A tilting cradle is raised by one actuator that pushes at its middle. This cross piece carries the push out to the cradle's two side beams.

- The beams are steel tubes, 60 high; their inner faces stand 600 apart, and the part fits between them at full height.
- Two steel lugs for the actuator's pin, each 8 thick, join it at 16.5 to 24.5 on both sides of the middle.
- Push: 6 kN, square to the part's length. Its line passes up to 27 mm from the part's axis.
- The beams close off both ends.
- Rain and wash water.
- One per machine, 40 a year.

The push bends and twists the member at once, so a closed square tube is the natural section. I take 60 × 60 × 3 in S235, the full height of the beams.

Each lug passes on 3 kN, 279.5 mm from a beam: 838 N m. With about 12,000 mm³ that is 70 MPa, or about 100 when the push comes cornerwise, even if the ends are free to turn. The twist is 6000 N × 27 mm = 162 N m. Half goes to each end and adds only 4 MPa of shear in a closed tube.

It is sawn to 600 and welded at both ends. Welding shuts the tube, so a 6 mm hole in its lower face, a quarter of the way along, lets the hot air out. Powder coating follows on the finished cradle.

The part in FreeCAD (millimetres):

```python
"""Thrust member. It stands on one end, along z; its lower face looks toward +Y."""

import FreeCAD as App
import Part
from FreeCAD import Vector

FLAT_TUBE = (60, 30, 2)  # the cradle's side beams
SQUARE_TUBE = (60, 60, 3)
CRADLE_Y = 315

CROSS_L = 2 * CRADLE_Y - FLAT_TUBE[1]


def rounded_bar(w, h, length, radius):
    """A bar along z, centred on the axis, with its long edges rounded."""
    bar = Part.makeBox(w, h, length, Vector(-w / 2, -h / 2, 0))
    return bar.makeFillet(radius, [e for e in bar.Edges if e.BoundBox.ZLength > length / 2])


def box_tube(section, length):
    w, h, wall = section
    outer = rounded_bar(w, h, length, 1.5 * wall)
    inner = rounded_bar(w - 2 * wall, h - 2 * wall, length, wall / 2)
    return outer.cut(inner)


member = box_tube(SQUARE_TUBE, CROSS_L)
vent = Part.makeCylinder(6 / 2, SQUARE_TUBE[2], Vector(0, SQUARE_TUBE[1] / 2, CROSS_L / 4), Vector(0, -1, 0))
member = member.cut(vent)

result = member
Part.show(result)
```
